- Job: closes the front bearing housing of a lathe spindle, clamps the bearings' outer rings and keeps coolant out.
- Datum: the housing's outer face; forward is toward the chuck.
- The cap seats 7 behind the datum, in a 188.5 recess with four M6 threads on 176, the first 63 degrees from the top, clockwise seen from the chuck.
- The outer ring to be clamped is 150 across, its face 9 behind the datum; the ring stack varies by up to 1.
- The spindle's neck is 120 and turns at up to 4,500 rpm. The chuck flange's back is 55 ahead of the datum.
- A labyrinth ring, 137 across, turns from 14.5 ahead of the datum to 1 behind it. Its front 3 are a rim with a 128 bore.
- Axial load on the clamped rings: up to 3.5 kN toward the chuck.
- Dry air, 30 l/min, comes by a G1/8 fitting from the side.
- Coolant and chips strike it constantly. 400 a year.

Nothing may rub at this speed, so the cap seals by gaps and air. It keeps 0.5 from the neck and from the labyrinth ring, and a groove takes the ring's rim, so fluid has to turn back on itself. Air enters through a 2.5 hole into a ring groove, which spreads it round the neck before it leaves. A wider groove near the mouth collects thrown fluid and drains it through a 4.5 hole at the bottom.

I turn it from C45 hollow bar and mill the port. The spigot is cut 1.5 too long, then ground to the measured depth of the rings, so that it clamps them and the flange still seats within 0.03. A face groove holds an O-ring of 2 cord, squeezed to 1.5. The 3.5 kN puts under 0.9 kN on each of the four screws.

The part in FreeCAD (millimetres):

```python
"""Front cap.

z = 0 is the cap's front face, 35 ahead of the datum; z runs away from the chuck, and x points up.
Stations (_X) run the same way, with the datum, the housing's outer face, at -20.
"""

import FreeCAD as App
import Part
from FreeCAD import Vector

SLIP = 0.04  # play of caps, spacers and sliding fits, on the diameter
EDGE = 1
CLEARANCE = {4: 4.5, 5: 5.5, 6: 6.6, 8: 9, 14: 16}
PORT_D, PORT_PITCH, PORT_DEPTH, PORT_SEAT = 9.73, 0.907, 8.5, 18  # ISO 228 G1/8
FRONT_CAP_GAP = 0.03  # ground to measure, so that the cap seats with the outer rings clamped
NECK_D = 120
NECK_END_X = -31.5
CAP_X, CAP_D, CAP_FLANGE_D, CAP_FLANGE_T, CAP_MOUTH_D = -55, 160, 188, 7, 128
FLANGE_X = -20
CAP_SCREWS = (176, 4, 63)
CAP_SEAL, CAP_SEAL_GROOVE = (155, 2), (160.4, 1.5)  # O-ring under the cap: bore and cord; its room's outside and height
FRONT_ROLLER = (100, 150, 37)
FRONT_ROLLER_X = -11
LABYRINTH_D, RIB_BORE, RIB_L, SEAL_GAP = 137, 128, 3, 0.5
AIR_X, AIR_ANGLE, AIR_D, AIR_RING = -40.5, -115, 2.5, (126, 3)  # the ring's diameter and width
DRAIN_X, DRAIN_D, DRAIN_W = -49, 4.5, 5
CAP_WALL_X, CAP_ROOM_D, CAP_RIB_D = NECK_END_X - SEAL_GAP, LABYRINTH_D + 2 * SEAL_GAP, RIB_BORE - 2 * SEAL_GAP
UP, DOWN = Vector(0, 0, 1), Vector(0, 0, -1)


def turned(zero, *corners):
    """A round piece, from the corners of its half section given as (diameter, station)."""
    points = [Vector(d / 2, 0, x - zero) for d, x in corners]
    face = Part.Face(Part.makePolygon(points + points[:1]))
    return face.revolve(Vector(), UP, 360)


def band(inner, outer, z, width):
    """A groove or ring that is centred on z."""
    return turned(-z, (inner, -width / 2), (outer, -width / 2), (outer, width / 2), (inner, width / 2))


def tapped(d, depth, pitch):
    """A blind thread below z = 0; the core hole runs three pitches further."""
    core, bottom = round(d - pitch, 1), depth + 3 * pitch
    return turned(0, (0, 0), (d, 0), (d, -depth), (core, -depth), (core, -bottom), (0, -bottom - 0.3 * core))


def forward(pattern, z):
    """Places on a face that looks toward the nose."""
    circle, count, first = pattern
    return [App.Rotation(UP, first + 360 * k / count).multVec(Vector(circle / 2, 0, z)) for k in range(count)]


def radial(angle, radius, z):
    """A place on a round face, looking outward."""
    turn = App.Placement(Vector(), App.Rotation(UP, angle))
    return turn * App.Placement(Vector(radius, 0, z), App.Rotation(Vector(0, 1, 0), 90))


AIR_SEAT_R = CAP_D / 2 - 0.6

zero, seat = CAP_X, FLANGE_X + CAP_FLANGE_T
back = seat - FRONT_CAP_GAP
land, spigot = NECK_D + 2 * SEAL_GAP, FRONT_ROLLER[1] - SLIP
cap = turned(
    zero, (CAP_MOUTH_D, CAP_X), (CAP_D - 2 * EDGE, CAP_X), (CAP_D, CAP_X + EDGE), (CAP_D, FLANGE_X),
    (CAP_FLANGE_D - EDGE, FLANGE_X), (CAP_FLANGE_D, FLANGE_X + EDGE / 2), (CAP_FLANGE_D, back), (spigot, back),
    (spigot, FRONT_ROLLER_X - EDGE / 2), (spigot - EDGE, FRONT_ROLLER_X), (CAP_ROOM_D, FRONT_ROLLER_X), (CAP_ROOM_D, CAP_WALL_X),
    (land, CAP_WALL_X), (land, DRAIN_X), (CAP_MOUTH_D, DRAIN_X))
cap = cap.cut(band(NECK_D, CAP_ROOM_D, DRAIN_X - zero, DRAIN_W))  # collects thrown fluid
cap = cap.cut(band(NECK_D, AIR_RING[0], AIR_X - zero, AIR_RING[1]))  # spreads the purge air
cap = cap.cut(band(CAP_RIB_D, CAP_ROOM_D, CAP_WALL_X - RIB_L / 2 - zero, RIB_L))  # takes the labyrinth's rib
cap = cap.cut(band(CAP_SEAL[0], CAP_SEAL_GROOVE[0], seat - zero, 2 * CAP_SEAL_GROOVE[1]))
for place in forward(CAP_SCREWS, FLANGE_X - zero):
    cap = cap.cut(Part.makeCylinder(CLEARANCE[6] / 2, CAP_FLANGE_T, place))

drain = Part.makeCylinder(DRAIN_D / 2, (CAP_D - CAP_ROOM_D) / 2 + 1, Vector(), DOWN)
cap = cap.cut(drain.transformed(radial(180, CAP_D / 2, DRAIN_X - zero).toMatrix()))

air = [
    Part.makeCylinder(PORT_SEAT / 2, 2),
    tapped(PORT_D, PORT_DEPTH, PORT_PITCH),
    Part.makeCylinder(AIR_D / 2, AIR_SEAT_R - NECK_D / 2, Vector(), DOWN),
]
for tool in air:
    cap = cap.cut(tool.transformed(radial(AIR_ANGLE, AIR_SEAT_R, AIR_X - zero).toMatrix()))

result = cap.removeSplitter()
Part.show(result)
```
